Inside each leg of a walking toy robot, a rod turns a crank's motion into a push on the floor. One design fits both legs, 120,000 a year. Heights are from the floor, at mid-stroke.

- Top: a crank pin at height 196, 5.7 mm across where it bears, with a bevelled tip about 2 mm across. It enters from the side, left or right, up to 4.5 mm off centre.
- The rod moves 2.1 mm up and down. It passes a 12.4 mm hip stub at height 176 and a 3 mm ankle pin at height 36, both on the leg's axis.
- Between heights 58 and 116, posts reach up to 2 mm behind the axis, and a screw tip ends 1.5 mm ahead of it. A link starts 10.5 mm behind it; the link's upper eye, at height 176, starts 8.9 mm behind.
- The leg guides it at heights 71, 100 and 144, between faces 3.4 mm apart. At 144 the guide is a notch, which also shuts it in fore and aft, from 2.8 to 7.8 mm behind the axis.
- Bottom: a soft rubber pad on the axis must stay on; its socket's floor is at about height 5.
- Push to design for: 33 N.

A straight rod would hit the posts, so it steps 5.3 mm back between hip and ankle. At 4.6 mm wide it then clears them by 1 mm and the link by 2.9 mm, and runs in the notch at height 144 with 0.2 mm on each side. The step costs bending: 33 N × 5.3 mm on a 3 × 4.6 mm section is 16.5 MPa, plus 2.4 MPa of thrust, which ABS bears.

The rod is 3 mm thick to run in the guides. The longest free length, from height 71 to the pad, buckles at about 55 N.

The top eye has a 5.9 mm bore that opens to 11.4 mm on both faces. That catches a 2 mm tip 4.7 mm off centre, and the symmetry lets one mould serve both legs. Slots 4.6 mm between centres clear the hip stub and the ankle pin over the 4.2 mm stroke. The ring round the hip slot reaches 8.55 mm back, and passes the link's eye by only about 0.3 mm.

Barbs near the lower end hold the pad. Everything draws through the thickness, so the mould is a plain two-plate one.

The part in CadQuery (millimetres):

```python
"""Pad rod, at mid-stroke. Y is the height above the floor, X runs back from the leg's axis, and Z across the leg."""

import math
import cadquery as cq

DRAFT = 1.0  # degrees, on walls
GAP = 0.2  # the ankle pin's play in its slot, on the diameter
HIP_Z = 176
ANKLE_Z = 36
CRANK_Z, THROW = 196, 2.1
CRANK_AT = (0, CRANK_Z)
AXLE_D = 3
CRANK_PIN_D = 6
STUB_D = 12.7
FUNNEL_D = 11.4
FUNNEL_DEEP = 4
FUNNEL_LAND = 1.2
ROD_THICK = 3
ROD_Y = 5.3
ROD_WIDE = 4.6
ROD_END = 5


def slope(degrees):
    return math.tan(math.radians(degrees))


def stroke(*line, wide=1.1):
    """The outline of a band along a line of points."""
    ways = [cq.Vector(a[1] - b[1], b[0] - a[0], 0).normalized() for a, b in zip(line, line[1:])]
    steps = [(n + m) * (wide / 2 / (1 + n.dot(m))) for n, m in zip([ways[0], *ways], [*ways, ways[-1]])]
    left, right = ([(p[0] + side * s.x, p[1] + side * s.y) for p, s in zip(line, steps)] for side in (1, -1))
    return [*left, *reversed(right)]


def turned(profile, at):
    """A solid of revolution about Z from (radius, length) points."""
    return cq.Workplane("XZ", origin=(*at, 0)).polyline(profile).close().revolve(360, (0, 0, 0), (0, 1, 0))


def funnel(at, bore, land, mouth, deep):
    """An eye that opens to both sides, since one moulding serves both legs."""
    return turned([(0, -deep), (mouth / 2, -deep), (bore / 2, -land), (bore / 2, land), (mouth / 2, deep), (0, deep)], at)


stroke_long = 2 * THROW + 0.4
rod = (
    cq.Workplane("XY")
    .polyline(stroke((0, CRANK_Z), (0, HIP_Z - 12), (ROD_Y, HIP_Z - 24), (ROD_Y, 54), (0, 44), (0, ROD_END), wide=ROD_WIDE))
    .close()
    .extrude(ROD_THICK / 2, both=True)
)

# barbs that keep the pad on
barb = (ROD_WIDE + 1) / 2
barb_root = barb - 1.2 / slope(60)
rod = rod.union(
    cq.Workplane("XY", origin=(0, ROD_END + 2.2, 0))
    .polyline([(-barb_root, -0.6), (barb_root, -0.6), (barb, 0.6), (-barb, 0.6)])
    .close()
    .extrude(ROD_THICK / 2, both=True)
)

for z, pin in ((HIP_Z, STUB_D), (ANKLE_Z, AXLE_D + GAP)):
    plane = cq.Workplane("XY", origin=(0, z, 0))
    rod = rod.union(plane.slot2D(stroke_long + pin + 4.4, pin + 4.4, 90).extrude(ROD_THICK / 2, both=True))
    rod = rod.cut(plane.slot2D(stroke_long + pin, pin, 90).extrude(ROD_THICK, both=True))

eye = (FUNNEL_D + 1.4) / 2
eye_end = eye - FUNNEL_DEEP * slope(DRAFT)
rod = rod.union(turned([(0, -FUNNEL_DEEP), (eye_end, -FUNNEL_DEEP), (eye, 0), (eye_end, FUNNEL_DEEP), (0, FUNNEL_DEEP)], CRANK_AT))
rod = rod.cut(funnel(CRANK_AT, CRANK_PIN_D - 0.1, FUNNEL_LAND, FUNNEL_D, FUNNEL_DEEP))

result = rod
```
